The last part of a small welding robot: the plate to which customers bolt their tools.

**Tool side** (z = 0)
- ISO 9409-1-50-4-M6: four M6 on 50 mm, a 31.5 mm recess and a 6 mm pin hole on the same circle.

**Arm side**
- A ring, 84 mm outside and 60 mm inside, with four M5 threads on 72 mm at 45° to the pin hole, and a 4 mm dowel on the same circle at 22.5°.
- A 9 mm electrical plug comes through the middle and reaches 9 mm past the ring's end. It must stay clear of the tool.

**Loads and surroundings**
- 5 kg of tools, and up to 54 N m from the last joint.
- Spatter and grinding dust, which must not enter the arm through the tool's screw holes.
- The flange is removed for service, and must go back at the same angle.
- 300 a year.

A round part with one accurate face and a spigot is turning work, and 6061-T6 keeps the wrist light.

The flange is 84 mm across, like the ring, and 17 mm thick. Behind the 6 mm deep recess the plug has 11 mm of depth, of which it uses 9, in a 12 mm bore.

A spigot of 59.94 mm, 2 mm high, centres it in the ring. The 0.06 mm of play lets the dowel go in as well, and the dowel sets the angle. The spigot also thickens the metal behind the M6 holes, so these stay blind and dust stays out.

The four M5 heads sink into 9 mm counterbores, 6 deep, below the tool face. If the joint's full 54 N m twists the flange, each screw's share is 54 / 0.036 / 4 = 375 N, which friction and the dowel carry.

The part in build123d (millimetres):

```python
"""Tool flange."""

import math
from typing import NamedTuple
from build123d import *

class Size(NamedTuple):
    """One size of joint drive."""
    name: int  # of the strain-wave gear
    barrel: float
    room: float  # the barrel's inside, as cast
    seat: float  # of output bearing and circular spline
    ring: float  # the output bearing's inner ring
    wave: float  # wave generator
    cup: float  # length of the flexspline: the long cup of the high-torque series
    spline: float  # thickness of the circular spline
    output_circle: float
    output_screw: int
    output_length: int
    bolt_circle: float
    bolt: int
    bolt_length: int
    count: int  # screws on each of the two circles
    can: float
    stator: float
    rotor: float
    brake: float
    harness: float  # radius at which the harness passes the motor
    cap_circle: float
    ratio: int
    motor_watts: int
    motor_torque: float  # rated, N m
    per_amp: float  # N m for each ampere of the phases' amplitude; at full speed the winding then makes 25 of the 27.7 V that the bus gives
    holding: str  # the brake; through the gear it stays under the gear's peak
    rated: int
    peak: int

    @property
    def web(self):
        """Level of the housing's web, from the output face: the gear lies before it, the motor behind."""
        return Z_RING + self.cup

    @property
    def peak_amps(self):
        """For the gear's peak torque, at the efficiency that it has at its rated one."""
        return math.ceil(self.peak / self.rated * self.motor_torque / self.per_amp)


SMALL = Size(17, 84, 76, 73, 52, 42, 26.5, 6.5, 29, 4, 22, 65, 3, 30, 6, 56, 50, 32, 54, 31, 77.8, 100, 140, 0.45, 0.12, "48 V 5 W 0.5 Nm", 33, 54)
Z_RING = 12
DOWEL_D = 4
TOOL_RING_END = -23
FLANGE_FACE = -40
TOOL_ROOM = 60
TOOL_CIRCLE = 72
ISO_CIRCLE, ISO_RECESS, ISO_RECESS_DEPTH, ISO_PIN = 50, 31.5, 6, 6  # ISO 9409-1-50-4-M6
PITCH = {3: 0.5, 4: 0.7, 5: 0.8, 6: 1.0, 8: 1.25}
CLEAR = {3: 3.4, 4: 4.5, 5: 5.5, 6: 6.6, 8: 9}
CUT = Mode.SUBTRACT


def sin(angle):
    return math.sin(math.radians(angle))


def cos(angle):
    return math.cos(math.radians(angle))


def circle_of(diameter, count, start=0):
    return [(diameter / 2 * cos(start + 360 * k / count), diameter / 2 * sin(start + 360 * k / count)) for k in range(count)]


def segments(corners):
    """The lines (start, end) and arcs (start, middle, end) round a closed list of corners (x, y) or (x, y, radius)."""
    points, turns = [Vector(c[0], c[1]) for c in corners], []
    for k, corner in enumerate(corners):
        here, radius = points[k], corner[2] if len(corner) > 2 else 0
        if not radius:
            turns.append((here,))
            continue
        back, on = (points[k - 1] - here).normalized(), (points[(k + 1) % len(points)] - here).normalized()
        half = math.acos(back.dot(on)) / 2
        reach = radius / math.tan(half)
        turns.append((here + back * reach, here + (back + on).normalized() * (radius / math.sin(half) - radius), here + on * reach))
    out = []
    for turn, following in zip(turns, turns[1:] + turns[:1]):
        out += [turn] * (len(turn) == 3) + [(turn[-1], following[0])] * ((turn[-1] - following[0]).length > 1e-6)
    return out


def shape(figure):
    """The face of a list of corners, or of a circle (x, y, diameter)."""
    if not isinstance(figure[0], tuple):
        return Face(Wire.make_circle(figure[2] / 2, Plane((figure[0], figure[1], 0))))
    face = Face(Wire([Edge.make_line(*s) if len(s) == 2 else Edge.make_three_point_arc(*s) for s in segments(figure)]))
    return face if face.normal_at().Z > 0 else -face


def turned(profile, plane=Plane.XY, mode=Mode.ADD):
    """Revolves corners (radius, z) about the plane's normal."""
    revolve(Plane(plane.origin, plane.x_dir, -plane.y_dir) * shape(profile), Axis(plane.origin, plane.z_dir), mode=mode)


class Hole(NamedTuple):
    at: tuple
    along: tuple
    d: float
    depth: float
    kind: str = "drill"  # or tap, ream, flat (a counterbore)
    blind: bool = False
    sink: float = 0
    fine: float = 0  # pitch, if it isn't the coarse one

    @property
    def pitch(self):
        return self.fine or PITCH[self.d]

    @property
    def core(self):
        return round(self.d - self.pitch, 1) if self.kind == "tap" else self.d

    @property
    def drilled(self):
        """Depth at full diameter."""
        return self.depth + (0 if not self.blind else 2 * self.pitch if self.kind == "tap" else 1 if self.kind == "ream" else 0)


def holes_at(points, z, *sizes, plane=Plane.XY, up=False, **words):
    """Holes that enter at height z of a plane and run down (or up) its normal."""
    along = tuple(plane.z_dir * (1 if up else -1))
    return [Hole(tuple(plane.from_local_coords((x, y, z))), along, *sizes, **words) for x, y in points]


def drill(holes):
    cutters = []
    for h in holes:
        r, core = h.d / 2, h.core / 2 - 0.1 * (h.kind == "ream")
        mouth = [(0, -1), (h.sink / 2, -1), (h.sink / 2, 0), (r, h.sink / 2 - r)] if h.sink else [(0, -1), (r, -1)]
        floor = [(core, h.depth), (core, h.drilled)] if h.drilled > h.depth else []
        point = h.drilled + core / math.tan(math.radians(59)) * (h.blind and h.kind != "flat")
        cutters.append(Plane(h.at, z_dir=h.along).location * Solid.revolve(Plane.XZ * shape([*mouth, (r, h.depth), *floor, (0, point)]), 360, Axis.Z))
    add(cutters, mode=CUT)


TOOL_SCREWS, ISO_SCREWS = circle_of(TOOL_CIRCLE, 4, 45), circle_of(ISO_CIRCLE, 4, 45)
TOOL_DOWEL = circle_of(TOOL_CIRCLE, 1, 22.5)  # clocks the flange on the ring
TOOL_R = SMALL.barrel / 2
FLANGE_H = TOOL_RING_END - FLANGE_FACE
FLANGE_SPIGOT_R = TOOL_ROOM / 2 - 0.03  # its play takes up what the dowel's two holes stray
TOOL_FLANGE_PROFILE = [  # z = 0 is the tool face
    (6, FLANGE_H + 2), (6, ISO_RECESS_DEPTH), (ISO_RECESS / 2, ISO_RECESS_DEPTH), (ISO_RECESS / 2, 0.4), (ISO_RECESS / 2 + 0.4, 0), (TOOL_R - 1, 0), (TOOL_R, 1), (TOOL_R, FLANGE_H),
    (FLANGE_SPIGOT_R, FLANGE_H), (FLANGE_SPIGOT_R, FLANGE_H + 1.6), (FLANGE_SPIGOT_R - 0.4, FLANGE_H + 2)]
TOOL_FLANGE_HOLES = [
    *holes_at(TOOL_SCREWS, 0, 9, 6, "flat", True, up=True), *holes_at(TOOL_SCREWS, 6, CLEAR[5], FLANGE_H - 6, up=True),
    *holes_at(ISO_SCREWS, 0, 6, 13.6, "tap", True, up=True), *holes_at([(ISO_CIRCLE / 2, 0)], 0, ISO_PIN, 6, "ream", True, up=True), *holes_at(TOOL_DOWEL, 0, DOWEL_D, FLANGE_H, "ream", up=True)]
profile = TOOL_FLANGE_PROFILE
holes = TOOL_FLANGE_HOLES

with BuildPart() as part:
    turned(profile)
    if holes:
        drill(holes)

result = part.part
```
